- Carries one wheel's gears, shaft and motor at the end of a robot's crossbeam.
- Datum: wheel axis (x along the robot, y up); z outward from the beam's end face.
- Beam: motor bores of 23 mm at (±15, 53), M3 threads at (±28.7, 45.5) and (0, 71.5), a 3 mm dowel at (30, 56); its underside is at y 40.
- Gearmotor: face at z 3.5, at (15, 53); pilot 12 mm, four M2 threads on 17.5 mm.
- Idler pin: 6 mm, at (4.3, 33.2).
- Wheel shaft: gear 40 mm over its teeth; outer bearing 24 × 6 mm from z 18.5. A carrier with a 42 mm spigot seats at z −3, with screws at (±18, 17).
- A separate cover closes the upper gears.
- Load: 11 N m, as 310 N at the wheel's rim, 35.5 mm below the axis; 410 N of wheel pull.
- Room: z up to 32. Below the axis, 32 mm at z 0, falling evenly to 19 mm at z 30.
- Wet and gritty. 240 a year.

Gear centres and bearing alignment decide this part. I mill it from 6061 and cut the motor's pilot, the carrier's bore and the outer bearing's seat from the wheel side in one clamping. The gear room, the idler pin's hole and the outside follow in soft jaws.

The 42 mm bore lets the 40 mm gear slide in already mounted on its shaft. Below the cover's seam, 14 mm above the axis, the case runs on to full thickness and closes the outer bearing in, so no joint crosses that seat.

A pilot with one flat enters the beam's free motor bore, 45 mm from the dowel. The rim's 310 N acts 88.5 mm below it: 27 N m, or about 610 N on each, to which the wheel's pull adds up to 270 N. The pilot can also take the 310 N itself, square to these: about 930 N in all.

The foot has a 24 mm radius and is bevelled outward at 42° to stay inside the room given. Unbevelled, it would pass the 19 mm limit at the outer face.

The part in FreeCAD (millimetres):

```python
"""Gear case. z runs outward from the axle's middle: the beam's end face, the brief's z 0, is at z = 65 here."""

import math
import FreeCAD as App
import Part
from FreeCAD import Vector

PITCH = {2: 0.4, 2.5: 0.45, 3: 0.5, 4: 0.7, 5: 0.8, 6: 1, 8: 1, 10: 1, 12: 1, 14: 1, 16: 1.5, 17: 1, 20: 1}  # fine from M8 on
CLEAR = {2: 2.2, 2.5: 2.9, 3: 3.4, 4: 4.5, 5: 5.5}
SUNK_HEAD = 2.24  # ISO 10642: head over thread
LEAD_IN = 0.4
RING_PLAY = 0.01
AXLE_PIN_GRIP = 0.03  # interference of the idler's pin, which is ground to suit the bearing that runs on it
DOWEL, DOWEL_HOLE, DOWEL_PLAY = (3, 10), 6, 0.03
CASE_IN = 62
BEAM_END = 65
MOTOR_FACE = 68.5
CASE_FLOOR = 72.7
GEAR_AT = 73.3
WHEEL_GEAR_W = 7.5
OUTER_BEARING_AT = 83.5
CASE_FACE = 86.2
COVER_OUT = 95
SHOULDER, SHOULDER_R, CASE_FOOT_R = (14.5, 56), 19, 24
CASE_BEVEL = 5
FACET_R, FACET_SPREAD, FACET_SLOPE, FOOT_SLOPE = 8, 26, 35, 42  # the big bevel: its spread, and its slope at the sides and under the foot
COVER_SEAM = 14
CASE_SCREWS, CASE_WASHER = [(-28.7, 45.5), (0, 71.5), (28.7, 45.5)], (3.2, 6, 0.5)  # case to beam; the heads show in pockets under the cover's rim; ISO 7092
COVER_SCREWS = [(-9.2, 71.5), (9.2, 71.5), (-19.3, 18.5), (19.3, 18.5)]
COVER_THREAD = 8
NOTCH_W = 6.4
GASKET_LAND = 2
CARRIER_SCREWS, CARRIER_THREAD = [(-18, 17), (18, 17)], 6.5
CARRIER_D = 42
PILOT_FLAT, CASE_DOWEL = 6.5, (30, 56)  # pilot and dowel carry the wheel's torque into the beam
MOTOR_AT, MOTOR_D, MOTOR_BORE = (15, 53), 22, 23
MOTOR_PILOT_D = 12
MOTOR_PCD = 17.5
MODULE = 1
PINION_Z = 16
IDLER_Z = 29
GEAR_Z = 38
IDLER_PIN = (6, 24)
IDLER_PIN_AT = 67
OUTER_BEARING = (12, 24, 6)
SHAFT_FLOAT = 0.1
BEAM_BOTTOM = 40
UP, DOWN = Vector(0, 0, 1), Vector(0, 0, -1)


def polar(r, angle):
    return r * math.cos(math.radians(angle)), r * math.sin(math.radians(angle))


def idler_centre():
    """Where the idler meshes with both pinion and wheel gear."""
    span, low, high = math.hypot(*MOTOR_AT), MODULE * (GEAR_Z + IDLER_Z) / 2, MODULE * (IDLER_Z + PINION_Z) / 2
    swing = math.acos((low**2 + span**2 - high**2) / (2 * low * span))
    return polar(low, math.degrees(math.atan2(MOTOR_AT[1], MOTOR_AT[0]) + swing))


IDLER_AT = idler_centre()
PILOT_AT = (-MOTOR_AT[0], MOTOR_AT[1])
MOTOR_SCREWS = [polar(MOTOR_PCD / 2, a) for a in (45, 135, 225, 315)]


def line(a, b):
    return Part.LineSegment(a, b).toShape()


def arc(centre, r, a, b):
    """The shorter arc from a to b."""
    middle = centre + ((a + b) * 0.5 - centre).normalize() * r
    return Part.Arc(a, middle, b).toShape()


def rim(circle, angle):
    """The point of a circle (x, y, r) at an angle."""
    x, y = polar(circle[2], angle)
    return Vector(circle[0] + x, circle[1] + y, 0)


def wall_normal(a, b):
    """The angle at which a belt's straight run from circle a to circle b faces outward."""
    return math.degrees(math.atan2(b[1] - a[1], b[0] - a[0]) - math.acos((a[2] - b[2]) / math.dist(a[:2], b[:2])))


def round_hull(circles):
    """The face that a belt would enclose round circles (x, y, r), given anticlockwise."""
    pairs = list(zip(circles, circles[1:] + circles[:1]))
    normals = [wall_normal(a, b) for a, b in pairs]
    edges = []
    for (a, b), here, after in zip(pairs, normals, normals[1:] + normals[:1]):
        edges.append(line(rim(a, here), rim(b, here)))
        edges.append(Part.Arc(rim(b, here), rim(b, here + (after - here) % 360 / 2), rim(b, after)).toShape())
    return Part.Face(Part.Wire(edges))


def slab(face, low, high):
    """Extrudes a face from z = low to z = high."""
    return face.translated(Vector(0, 0, low)).extrude(Vector(0, 0, high - low))


def bore(place, way, d, depth, lead=0):
    tools = [Part.makeCylinder(d / 2, depth, place, way)]
    if lead:
        tools.append(Part.makeCone(d / 2 + lead, d / 2, lead, place, way))
    return tools


def tap_drill(size):
    return round(size - PITCH[size], 2)


def tapped(place, way, size, depth):
    """A blind thread, with its tap drill 1.5 pitches deeper."""
    return bore(place, way, size, depth) + bore(place, way, tap_drill(size), depth + 1.5 * PITCH[size])


def countersunk(place, way, size, depth):
    head = Part.makeCone(SUNK_HEAD * size / 2, size / 2, (SUNK_HEAD - 1) * size / 2, place, way)
    return bore(place, way, CLEAR[size], depth) + [head]


def case_outline():
    x, y = SHOULDER
    return round_hull([(0, 0, CASE_FOOT_R), (x, y, SHOULDER_R), (-x, y, SHOULDER_R)])


def facet_outline(station):
    """The section of the big bevel at a station: a vee with a round point."""
    side, foot = (FACET_R + (COVER_OUT - station) / math.tan(math.radians(slope)) for slope in (FACET_SLOPE, FOOT_SLOPE))
    rise = (side - foot) / (1 - math.sin(math.radians(FACET_SPREAD)))
    right, left = (Vector(0, rise, station) + Vector(*polar(foot + rise, angle), 0) for angle in (-FACET_SPREAD, 180 + FACET_SPREAD))
    far_right = right + Vector(*polar(140, 90 - FACET_SPREAD), 0)
    far_left = left + Vector(*polar(140, 90 + FACET_SPREAD), 0)
    point = Part.Arc(left, Vector(0, -foot, station), right).toShape()
    return Part.Wire([point, line(right, far_right), line(far_right, far_left), line(far_left, left)])


def side_skin():
    """Gear case and cover as one bevelled body."""
    skin = slab(case_outline(), CASE_IN, COVER_OUT)
    skin = skin.makeChamfer(CASE_BEVEL, [e for e in skin.Edges if e.CenterOfMass.z > COVER_OUT - 0.01])
    bevel = Part.makeLoft([facet_outline(CASE_IN - 1), facet_outline(COVER_OUT + 1)], True, True)
    return skin.common(bevel)


def above(y, low, high):
    return Part.makeBox(100, 100 - y, high - low, Vector(-50, y, low))


def swerve(bay, notch, normal, side):
    """The wall's way round a notch, from the straight run that faces along normal to the bay's arc: its edges, first and last point."""
    land, r = NOTCH_W / 2 + GASKET_LAND, 3.2
    centre, screw = Vector(bay[0], bay[1], 0), Vector(notch[0], notch[1], 0)
    out, along = Vector(*polar(1, normal), 0), Vector(*polar(1, normal - 90 * side), 0)
    inner, reach, gap = bay[2] - r, land + r, screw - centre
    # centres of the two roundings
    by_wall = centre + out * inner + along * (gap.dot(along) + math.sqrt(reach**2 - (gap.dot(out) - inner) ** 2))
    swing = math.acos((inner**2 + gap.Length**2 - reach**2) / (2 * inner * gap.Length))
    turn = math.degrees(math.atan2(gap.y, gap.x) + side * swing)
    by_bay = centre + Vector(*polar(inner, turn), 0)
    first, last = by_wall + out * r, rim(bay, turn)
    a, b = (screw + (c - screw) * (land / reach) for c in (by_wall, by_bay))
    return [arc(by_wall, r, first, a), arc(screw, land, a, b), arc(by_bay, r, b, last)], first, last


def gear_room():
    """The room for pinion and idler, with a lightening bay on the other side; its wall swerves round the screws' notches, to leave the gasket its land."""
    idler = (*IDLER_AT, MODULE * IDLER_Z / 2 + 1.6)
    motor, pilot = (*MOTOR_AT, MOTOR_D / 2 + 0.3), (*PILOT_AT, MOTOR_D / 2 + 0.3)
    right, left = wall_normal(idler, motor), wall_normal(pilot, idler)
    right_edges, right_low, right_high = swerve(motor, CASE_SCREWS[2], right, 1)
    left_edges, left_low, left_high = swerve(pilot, CASE_SCREWS[0], left, -1)
    edges = [line(rim(idler, right), right_low), *right_edges]
    edges.append(arc(Vector(*MOTOR_AT, 0), motor[2], right_high, rim(motor, 90)))
    edges.append(line(rim(motor, 90), rim(pilot, 90)))
    edges.append(arc(Vector(*PILOT_AT, 0), pilot[2], rim(pilot, 90), left_high))
    edges += left_edges[::-1]
    edges.append(line(left_low, rim(idler, left)))
    edges.append(arc(Vector(*IDLER_AT, 0), idler[2], rim(idler, left), rim(idler, right)))
    return Part.Face(Part.Wire(edges))


def screw_notches(screws):
    """Notches for screw heads, open toward the nearest edge."""
    notches = []
    for x, y in screws:
        turn = 90 if y > SHOULDER[1] else 90 - math.copysign(90, x)
        dx, dy = polar(12, turn)
        notches.append(round_hull([(x, y, NOTCH_W / 2), (x + dx, y + dy, NOTCH_W / 2)]))
    return notches


WASHER_SEAT, RING_RELIEF = CASE_FACE - CASE_WASHER[2], 0.4
GEAR_FLOOR, SEAT_FLOOR = GEAR_AT + WHEEL_GEAR_W + 0.5, OUTER_BEARING_AT + OUTER_BEARING[2] + SHAFT_FLOAT

case = side_skin()
case = case.cut(above(COVER_SEAM, CASE_FACE, COVER_OUT))
case = case.cut(above(BEAM_BOTTOM - 0.1, CASE_IN, BEAM_END))

# the pilot sits in the other motor's bore
pilot = Part.makeCylinder(MOTOR_BORE / 2 - 0.02, BEAM_END - CASE_IN, Vector(*PILOT_AT, CASE_IN))
pilot = pilot.common(above(PILOT_AT[1] - PILOT_FLAT, CASE_IN, BEAM_END))
case = case.fuse(pilot).removeSplitter()

tools = [slab(gear_room(), CASE_FLOOR, CASE_FACE)]
tools += bore(Vector(0, 0, CASE_IN), UP, CARRIER_D, GEAR_FLOOR - CASE_IN, LEAD_IN)
tools += bore(Vector(0, 0, GEAR_FLOOR), UP, OUTER_BEARING[1] + RING_PLAY, SEAT_FLOOR - GEAR_FLOOR, LEAD_IN)
tools += bore(Vector(0, 0, GEAR_FLOOR), UP, OUTER_BEARING[1] - 4, SEAT_FLOOR + RING_RELIEF - GEAR_FLOOR)
tools += bore(Vector(*MOTOR_AT, BEAM_END), UP, MOTOR_BORE, MOTOR_FACE - BEAM_END)
tools += bore(Vector(*MOTOR_AT, BEAM_END), UP, MOTOR_PILOT_D + 0.02, CASE_FLOOR - BEAM_END)
for x, y in MOTOR_SCREWS:
    tools += countersunk(Vector(MOTOR_AT[0] + x, MOTOR_AT[1] + y, CASE_FLOOR), DOWN, 2, CASE_FLOOR - MOTOR_FACE)
tools += bore(Vector(*IDLER_AT, CASE_FLOOR), DOWN, IDLER_PIN[0] - AXLE_PIN_GRIP, CASE_FLOOR - IDLER_PIN_AT + 1)
tools += [slab(notch, WASHER_SEAT, CASE_FACE) for notch in screw_notches(CASE_SCREWS)]
for x, y in CASE_SCREWS:
    tools += bore(Vector(x, y, CASE_FACE), DOWN, CLEAR[3], CASE_FACE - BEAM_END)
for x, y in COVER_SCREWS:
    tools += tapped(Vector(x, y, CASE_FACE), DOWN, 3, COVER_THREAD)
tools += bore(Vector(*CASE_DOWEL, BEAM_END), UP, DOWEL[0] + DOWEL_PLAY, DOWEL_HOLE)
for x, y in CARRIER_SCREWS:
    tools += tapped(Vector(x, y, CASE_IN), UP, 3, CARRIER_THREAD)

for tool in tools:
    case = case.cut(tool)

result = case.removeSplitter()
Part.show(result)
```
